A servo's upper cover closes its gear chamber and bolts the unit to a panel. Heights are from the servo's underside, x from mid-length. It sits on a 40.1 × 19.6 mm rim at 24.1. The panel touches it at 26.6, with four 4.4 mm holes on 48.8 × 10 mm. Four 2 mm tapping screws rise to 29.9 at x ±17.9, y ±7.65. Gears reach 33.95. At x -9.9 a 6 mm shaft turns in a bush, 9.0 × 3.0 mm, based at 34.4; a horn turns above 38.7. Its gear's tab, 3 mm wide, 7 mm in radius and 33.7 high, must stop 95° each side of -x. Pins of 1.5 mm end at 35.0 (x 1.35, inside a 4.6 mm gear socket with its floor at 33.05) and 35.2 (x 10.35). A rod pulls the horn sideways with 53 N at 44.3. We need 100,000 a year.

The rod's pull acts 17.7 mm above the panel, a moment of 0.94 N m. Each lug takes half in twist: 3 × 470 / (17.8 × 2.5²) = 13 MPa for a lug 17.8 mm wide and 2.5 mm thick, before counting its rib. Glass-filled nylon bears that easily, and one moulding can hold lugs, bush seat and stops together.

The walls are 0.9 mm thick and the roof 0.9 to 1.4 mm, save for 0.8 mm under the dimple, over the screw pilots at x -17.9 and in the dip between the shaft's platform and the label's pad, and 0.55 mm over the pin at x 10.35, where the label's recess lies above the seat. The bush is pressed 0.09 mm tight into a ring of 11.2 mm, under a 1 mm lip that keeps it from being pushed out. A groove round part of the ring cores out what would be a thick lump. The cone over it ends at 38.4, 0.3 mm under the horn.

Two ribs, 1.8 mm thick, reach down to 31.2 and overlap the tab by 2.5 mm. The pins enter funnelled seats, so the cover finds both as it comes down. The screws cut their own threads in 1.65 mm pilots.

The part in CadQuery (millimetres):

```python
"""Top cover."""

from math import radians, tan
import cadquery as cq

case_l, case_w, case_h = 40.5, 20.0, 36.1
corner_r = 1.3
draft = 0.5
slope = tan(radians(draft))
wall = 1.0
low_seam = 2.7
top_seam = 24.1
lean = (top_seam - low_seam) * slope  # the middle case narrows by this much a side
top_l, top_w, top_r = case_l - 2 * lean, case_w - 2 * lean, corner_r - lean
screw_x, screw_y = 17.9, 7.65
column_r = 2.0
lead_in = 0.3
overlap = 0.05  # by which a rib or cove runs into what it stands on
mesh_1 = (0.3, 9, 51, 0.4, 20, 1.0, 0.08)  # motor pinion and first gear: module, then the teeth of each, which set their centres; the cover needs no more of the row
mesh_4 = (0.5, 12, 33, 0.25, 25, 1.0, 0.05)  # third gear's pinion and final gear, likewise
end_float = 0.2  # of every gear
gear_gap = 0.45  # between wheels that overlap
output_x = -9.9
middle_x = output_x + mesh_4[0] * (mesh_4[1] + mesh_4[2]) / 2
motor_x = middle_x + mesh_1[0] * (mesh_1[1] + mesh_1[2]) / 2
travel = 95  # each way, to the stops
pin_d = 1.5
long_pin_z, long_pin_l = 22.0, 13
short_pin_z, short_pin_l = 27.2, 8
pin_boss_d, short_boss_d = 3.6, 2.9  # the third wheel's teeth pass beside the cover's boss for the short pin
first_face, second_face, third_face, final_face = 0.8, 1.7, 2.9, 3.7
first_z = 23.5
second_z = first_z + first_face + gear_gap
third_z = second_z + second_face + gear_gap
third_wheel_z = final_face + gear_gap
gears_top = third_z + third_wheel_z + third_face
third_socket_h = 0.9
tab_w = 3.0
bush_d, bush_l, bush_z, bush_press = 9.0, 3.0, 34.4, 0.09
roof_z, roof_edge_r = 35.6, 0.8
front_shoulder_z, front_roof_x = 33.1, -18.0
slope_x, slope_mid, rear_shoulder_z = 0.5, (12.0, 34.1), 32.5
step_foot_z, step_r, step_edge_r = 33.0, 1.0, 0.2
platform_top, platform_foot = (-18.4, 0.5, 17.4), (-19.8, 0.7, 17.7)  # from x, to x, width
pad_top, pad_foot, pad_cove_r = (2.0, 14.2, 17.5), (1.6, 16.7, 17.9), 0.5
skirt_l, skirt_step = 35.0, 0.05  # under each lug the mould's parting steps down, and leaves a fine seam round the corners
cone_d, cone_top_d, cone_top_z = 14.5, 11.6, 38.4
dimple_at, dimple_d, dimple_h, pip_d = (-1.0, -5.4), 2.2, 0.6, 0.9
lug_span, lug_w, lug_z, lug_t, lug_r = 55.0, 17.8, 26.6, 2.5, 1.2
lug_edge_r, lug_root_r = 0.2, 0.4
lug_hole_d, lug_pitch_x, lug_pitch_y = 4.4, 48.8, 10.0  # standard servo bay, 41 x 20.5
rib_w, rib_root_z, rib_knee, rib_end_x = 1.3, 31.0, (23.4, 30.4), 24.2
cover_wall, roof_t, bridge_l = 0.9, 0.9, 2.4
ceiling_z = roof_z - roof_t
shaft_hole_d, bush_ring_d, groove_w, groove_arc = 6.3, 11.2, 1.3, 190
stop_t, stop_z, stop_r = 1.8, 31.2, 4.2
case_pilot_d, front_pilot_l, rear_pilot_l = 1.65, 9.6, 7.6
film_t = 0.1
label_l, label_w, label_r, label_x, label_gap = 10.5, 15.8, 0.2, 8.15, 0.1
screw_places = [(sx * screw_x, sy * screw_y) for sx in (-1, 1) for sy in (-1, 1)]


def level(z, x=0, y=0):
    return cq.Workplane("XY", origin=(x, y, z))


def rounded_sketch(length, width, r):
    return cq.Sketch().rect(length, width).vertices().fillet(r)


def funnelled_hole(x, y, z, r, mouth_r, depth):
    """A hole that is entered from below, with the space under its mouth kept clear."""
    return (
        cq.Workplane("XZ", origin=(x, y, 0))
        .polyline([(0, z - depth), (mouth_r, z - depth), (mouth_r, z),
                   (r, z + mouth_r - r), (r, z + depth), (0, z + depth)])
        .close()
        .revolve(360, (0, 0, 0), (0, 1, 0))
    )


def notched_sketch(length, width, notch_r):
    """A rectangle whose corners are cut away round the four case screws."""
    notches = [(sx * (screw_x + 2 * notch_r), sy * (screw_y + 2 * notch_r)) for sx in (-1, 1) for sy in (-1, 1)]
    return (
        cq.Sketch()
        .rect(length, width)
        .push(notches)
        .rect(6 * notch_r, 6 * notch_r, mode="s")
        .reset()
        .vertices(cq.selectors.BoxSelector((-screw_x, -screw_y, -1), (screw_x, screw_y, 1)))
        .fillet(notch_r)
    )


def step_sketch(z, size):
    """The outline of the shaft platform or the label pad."""
    start, end, width = size
    return rounded_sketch(end - start, width, step_r).moved(cq.Location((start + end) / 2, 0, z))


def side_body(inset=0):
    """The top cover seen from the side: bevelled in front, level over the output, falling in an arc over the motor."""
    end = top_l / 2 + lean - inset
    return (
        cq.Workplane("XZ")
        .polyline([(end, rear_shoulder_z - inset), (end, top_seam), (-end, top_seam),
                   (-end, front_shoulder_z - lean - inset / 2),
                   (front_roof_x + inset / 2, roof_z - inset), (slope_x, roof_z - inset)])
        .threePointArc((slope_mid[0], slope_mid[1] - inset), (end, rear_shoulder_z - inset))
        .close()
        .extrude(case_w, both=True)
    )


def cover_room():
    """The gear chamber inside the top cover"""
    room = (
        level(top_seam)
        .placeSketch(notched_sketch(top_l - 2 * cover_wall, top_w - 2 * cover_wall, column_r))
        .extrude(ceiling_z - top_seam, taper=draft)
        .intersect(side_body(roof_t))
    )
    # The hollow of the label pad
    outlines = [step_sketch(z, (slope_x - 2 * wall, end - wall, width - 2 * wall))
                for z, (start, end, width) in ((step_foot_z - roof_t, pad_foot), (ceiling_z, pad_top))]
    return room.union(cq.Workplane().placeSketch(*outlines).loft(ruled=True))


def cover_lugs():
    """Both mounting lugs as one plate, each with its rib."""
    top = lug_z + lug_t
    root_x = top_l / 2 + lug_root_r - overlap
    plate = (
        level(lug_z)
        .placeSketch(rounded_sketch(lug_span, lug_w, lug_r))
        .extrude(lug_t)
        .faces(">Z").edges().fillet(lug_edge_r)
    )
    root = (
        cq.Sketch()
        .push([(0, top + lug_root_r / 2)])
        .rect(2 * root_x, lug_root_r)
        .reset()
        .push([(s * root_x, top + lug_root_r) for s in (-1, 1)])
        .circle(lug_root_r, mode="s")
        .reset()
    )
    coves = cq.Workplane("XZ").placeSketch(root).extrude(lug_w / 2 - 2 * lug_edge_r, both=True)
    rib = [(rib_end_x, top), rib_knee, (top_l / 2 - lug_root_r, rib_root_z)]
    ribs = (
        cq.Workplane("XZ")
        .polyline(rib + [(-x, z) for x, z in reversed(rib)])
        .close()
        .extrude(rib_w / 2, both=True)
    )
    lugs = plate.union(coves).union(ribs)
    for sx in (-1, 1):
        for sy in (-1, 1):
            lugs = lugs.cut(funnelled_hole(sx * lug_pitch_x / 2, sy * lug_pitch_y / 2, lug_z,
                                           lug_hole_d / 2, lug_hole_d / 2 + lead_in, lug_t))
    return lugs


def cover_step(foot, top):
    """The shaft platform or the label pad."""
    return (
        cq.Workplane()
        .placeSketch(step_sketch(step_foot_z, foot), step_sketch(case_h, top))
        .loft(ruled=True)
        .faces(">Z").edges().fillet(step_edge_r)
    )


cover = (
    level(lug_z)
    .placeSketch(rounded_sketch(top_l, top_w, top_r))
    .extrude(case_h - lug_z, taper=draft)
    .intersect(side_body())
)
# The rim of the roof, without the two creases that cross it
cover = (
    cover.faces().filter(lambda f: f.normalAt().z > 0.5)
    .edges().filter(lambda e: abs(e.Center().y) > 1 or abs(e.Center().x) > screw_x + 1)
    .fillet(roof_edge_r)
)
cover = cover.union(cover_step(pad_foot, pad_top))
# The pad stands as an island in the sloping roof
pad_seam = cover.faces().filter(lambda f: len(f.innerWires()) > 0).val().innerWires()[0].Edges()
cover = cover.newObject(pad_seam).fillet(pad_cove_r)

skirt_h = lug_z - top_seam
skirt = (
    level(top_seam)
    .placeSketch(rounded_sketch(top_l - 2 * skirt_step, top_w - 2 * skirt_step, top_r - skirt_step))
    .extrude(skirt_h)
    .union(level(top_seam).rect(skirt_l, top_w).extrude(skirt_h))
)
shaft_cone = (
    cq.Workplane(obj=cq.Solid.makeCone(cone_d / 2, cone_top_d / 2, cone_top_z - case_h, cq.Vector(output_x, 0, case_h)))
    .faces(">Z").edges().fillet(roof_edge_r)
)
cover = (
    cover.union(skirt)
    .union(cover_lugs())
    .union(cover_step(platform_foot, platform_top))
    .union(shaft_cone)
)
# A boss bridges the groove over the long pin
cover = cover.union(level(case_h, middle_x - lead_in).rect(bridge_l, pin_boss_d).extrude(-roof_t))
cover = cover.cut(
    level(case_h, label_x)
    .placeSketch(rounded_sketch(label_l + 2 * label_gap, label_w + 2 * label_gap, label_r + label_gap))
    .extrude(-1.5 * film_t)
)
cover = cover.cut(level(case_h, *dimple_at).circle(dimple_d / 2).extrude(-dimple_h))
cover = cover.union(cq.Workplane(obj=cq.Solid.makeCone(pip_d / 2, pip_d / 3, dimple_h / 3,
                                                       cq.Vector(*dimple_at, case_h - dimple_h))))
cover = cover.cut(cover_room())

# The ring that takes the bush, with a groove that cores out the cone
ring_r = bush_ring_d / 2
cover = cover.union(level(bush_z, output_x).circle(ring_r).extrude(ceiling_z - bush_z))
groove = (
    cq.Workplane("XZ", origin=(output_x, 0, 0))
    .polyline([(ring_r, ceiling_z), (ring_r + groove_w, ceiling_z), (ring_r + groove_w / 2, case_h), (ring_r, case_h)])
    .close()
    .revolve(groove_arc, (0, 0, 0), (0, 1, 0))
    .rotate((output_x, 0, 0), (output_x, 0, 1), 180 - groove_arc / 2)
)
cover = cover.cut(groove)
# Two ribs stop the final gear's tab
stop_l = top_w / 2 - wall / 2 - stop_r
for s in (-1, 1):
    cover = cover.union(
        level(ceiling_z, output_x)
        .transformed(rotate=(0, 0, 180 + s * travel))
        .center(stop_r + stop_l / 2, s * (tab_w + stop_t) / 2)
        .rect(stop_l, stop_t)
        .extrude(stop_z - ceiling_z, taper=draft)
    )
cover = cover.cut(funnelled_hole(output_x, 0, bush_z, (bush_d - bush_press) / 2, bush_d / 2 + lead_in, bush_l))
cover = cover.cut(level(bush_z, output_x).circle(shaft_hole_d / 2).extrude(cone_top_z - bush_z))
# Funnelled upper seats of the gear pins, and pilot holes of the case screws
for x, d, gear_top, pin_top in ((middle_x, pin_boss_d, gears_top - third_socket_h, long_pin_z + long_pin_l),
                                (motor_x, short_boss_d, gears_top, short_pin_z + short_pin_l)):
    boss_z = gear_top + end_float
    cover = cover.union(level(boss_z, x).circle(d / 2).extrude(ceiling_z - boss_z))
    cover = cover.cut(funnelled_hole(x, 0, boss_z, pin_d / 2, pin_d / 2 + lead_in, pin_top - gear_top))
for x, y in screw_places:
    pilot_l = front_pilot_l if x < 0 else rear_pilot_l
    mouth = cq.Vector(x, y, top_seam)
    cover = cover.cut(cq.Workplane(obj=cq.Solid.makeCone(case_pilot_d / 2, case_pilot_d / 2 - pilot_l * slope, pilot_l, mouth)))
    cover = cover.cut(cq.Workplane(obj=cq.Solid.makeCone(case_pilot_d / 2 + lead_in, case_pilot_d / 2 - lead_in, 2 * lead_in, mouth)))

result = cover
```
